Between two racks of a pipette's tip ejector rolls a small gear, which must move half as far as the rack that the thumb pushes by 14 mm. Both racks have module 0.9 and 20° teeth, with their reference lines 5.715 mm to the left and right of the gear's axis, tips at 4.815 mm and roots at 6.84 mm, and at rest each has a tooth gap level with the axis; the gear turns on a 4.6 mm plastic pin in a space 4.3 mm wide. It is greased, each rack loads it with up to 45 N, total backlash at each rack should be 0.15 mm, of which the rack's own thinned teeth already give 0.075 mm, and 20,000 are needed a year.

Two tooth gaps face each other across the axis, so the gear needs an even number of teeth. Twelve teeth of module 0.9 have a pitch radius of 5.4 mm. Moving them out by 0.35 of a module puts them on the racks' lines, 5.715 mm away. The shift also avoids undercut, which at twelve teeth needs at least 0.30.

The gear is moulded in PA6, 4 mm wide, which leaves 0.3 mm in its space. At 45 N a tooth sees about 45 / (4 × 0.9 × 0.35) = 36 MPa, acceptable for a rare shove. The tip circle of 13.2 mm clears the racks' roots by 0.2 mm, and the tooth roots are rounded.

The bore is 4.84 mm, for free turning on the pin. The pin's 90 N makes 90 / (4.6 × 4) = 4.9 MPa there. From end to end the gear rolls only 74°.

The part in build123d (millimetres):

```python
"""Pinion."""

import math
from build123d import *

PLAY = 0.2
MODULE = 0.9
TEETH = 12
SHIFT = 0.35
BACKLASH = 0.15
PITCH_R = MODULE * TEETH / 2
PIN_D = 4.6
ARM_FRONT = -9
GEAR_FRONT = -13.2

base, root, tip = PITCH_R * math.cos(math.radians(20)), PITCH_R + (SHIFT - 1.25) * MODULE, PITCH_R + (SHIFT + 1) * MODULE
involute = lambda r: math.degrees(math.sqrt((r / base) ** 2 - 1) - math.acos(base / r))
thicker = math.degrees((SHIFT * MODULE * math.tan(math.radians(20)) - BACKLASH / 4) / PITCH_R)
half = lambda r: 90 / TEETH + thicker + involute(PITCH_R) - involute(max(r, base))
at = lambda r, way: Vector(r, 0).rotate(Axis.Z, way * half(r))
with BuildSketch() as tooth:
    with BuildLine():
        for way in (1, -1):
            ThreePointArc(at(base, way), at(PITCH_R + SHIFT * MODULE, way), at(tip, way))
        Polyline(at(base, 1), at(root - 0.2, 1), at(root - 0.2, -1), at(base, -1))
        Line(at(tip, 1), at(tip, -1))
    make_face()
with BuildPart() as pinion:
    with BuildSketch():
        Circle(root)
        with PolarLocations(0, TEETH):
            add(tooth.sketch)
        fillet(vertices().sort_by_distance((0, 0, 0))[:2 * TEETH], 0.3 * MODULE)
        Circle(PIN_D / 2 + 0.12, mode=Mode.SUBTRACT)
    extrude(amount=ARM_FRONT - GEAR_FRONT - PLAY)

result = pinion.part
```
